In a robot's collision clutch, a spring presses three balls into seats. This part carries the seats and closes the case from below.

Heights are from the case's lower face, upwards.
- Case: 50 mm bore with a 1 mm chamfer at its lower edge, 70 mm outside. Four M5 screws on a 52 x 26 mm rectangle hold this part; four more pass through on a 26 x 52 mm rectangle. A 4 mm dowel lies 29.25 mm off axis.
- Balls: 12 mm, hardened, on a 36 mm circle, one opposite the dowel, centres at 7 mm.
- A 25 mm hub ends at 0.5 mm. A 19 mm shaft runs on down through this part, and a 36 mm plate sits on the hub, its underside at 13.5 mm. All three tilt together, up to 12°.
- Force: 445 N shared by the balls at rest; up to 630 N on one ball in a collision.
- Balls may climb 5.6 mm in a tilt, 5 mm in a twist, and must slide back to the same seat.
- Greased. 1,000 needed a year.

Each ball must be held sideways but left free radially, so the seats are three radial vees of 60°. Together they give six contacts and one home position.

At rest each flank carries 148 N. On a 12 mm ball that is a contact pressure of about 2.2 GPa (Hertz), far too much for soft steel. I use 16MnCr5, turned and milled, then case hardened and ground on the seats.

The balls touch the flanks 4 mm up. A climb of 5.6 mm takes the contact to 9.6 mm, so the seat ring stands 11 mm high and the ball always has a flank to slide down. It can stand little higher: at 12° the plate's edge dips to 11.5 mm. An 8.5 mm slot under each vee lets the grinding wheel run out and leaves 0.5 mm below the ball.

The 30 mm bore leaves 2.5 mm round the hub for tilting. A 49.95 mm register centres the part in the case, and a 3.5 mm flange takes the screws.

CAD program (CadQuery, mm):

```python
"""Clutch cover. Its vees stand higher than a ball can climb: a twist ends at 9 degrees, on their flanks, and there is one home."""

from math import radians, sin, tan
import cadquery as cq

PLAY = 0.05  # between bare machined faces
CLEAR = {2: 2.2, 3: 3.4, 5: 5.5, 6: 6.6, 8: 9}
CLOCK_D = 4
MOUNT_GRID = (26, 52)
CASE_H = 54
BORE_D = 50
BEAD_D = 67
BALL_COUNT, BALL_D, BALL_Z = 3, 12, 47
COVER_D = 69
COVER_T = 3.5
COVER_BORE = 30
SEAT_H = 11
VEE, VEE_SLOT, VEE_FLOOR, VEE_R = 60, 8.5, 0.5, 1  # the slot under each vee lets the wheel run out
VEE_APEX = CASE_H - BALL_Z - BALL_D / 2 / sin(radians(VEE / 2))
COVER_CLOCK = ((BORE_D + BEAD_D) / 4, 0)

d, mouth = BORE_D - PLAY, (SEAT_H - VEE_APEX) * tan(radians(VEE / 2))
floor = (VEE_FLOOR - VEE_APEX) * tan(radians(VEE / 2))

# Half section, with its chamfers and the fillet at the foot of the spigot
cover = (
    cq.Workplane("XZ")
    .moveTo(COVER_BORE / 2 + 0.5, -COVER_T)
    .lineTo(COVER_D / 2 - 0.5, -COVER_T)
    .lineTo(COVER_D / 2, -COVER_T + 0.5)
    .lineTo(COVER_D / 2, -0.3)
    .lineTo(COVER_D / 2 - 0.3, 0)
    .lineTo(d / 2 + 0.5, 0)
    .tangentArcPoint((-0.5, 0.5))
    .lineTo(d / 2, SEAT_H - 0.5)
    .lineTo(d / 2 - 0.5, SEAT_H)
    .lineTo(COVER_BORE / 2, SEAT_H)
    .lineTo(COVER_BORE / 2, -COVER_T + 0.5)
    .close()
    .revolve(360, (0, 0, 0), (0, 1, 0))
)

slot = (
    cq.Workplane("YZ", origin=(0, 0, VEE_FLOOR))
    .rect(VEE_SLOT, SEAT_H, centered=(True, False))
    .extrude(BORE_D / 2)
    .edges("|X")
    .fillet(VEE_R)
)
vee = (
    cq.Workplane("YZ")
    .polyline([(-floor, VEE_FLOOR), (floor, VEE_FLOOR), (mouth, SEAT_H), (-mouth, SEAT_H)])
    .close()
    .extrude(BORE_D / 2)
    .union(slot)
)
for i in range(BALL_COUNT):
    cover = cover.cut(vee.rotate((0, 0, 0), (0, 0, 1), 180 + i * 360 / BALL_COUNT))

result = (
    cover.copyWorkplane(cq.Workplane("XY", origin=(0, 0, SEAT_H)))
    .rarray(*MOUNT_GRID, 2, 2)
    .hole(CLEAR[5])
    .rarray(*MOUNT_GRID[::-1], 2, 2)
    .hole(CLEAR[5])
    .pushPoints([COVER_CLOCK])
    .hole(CLOCK_D)
)
```
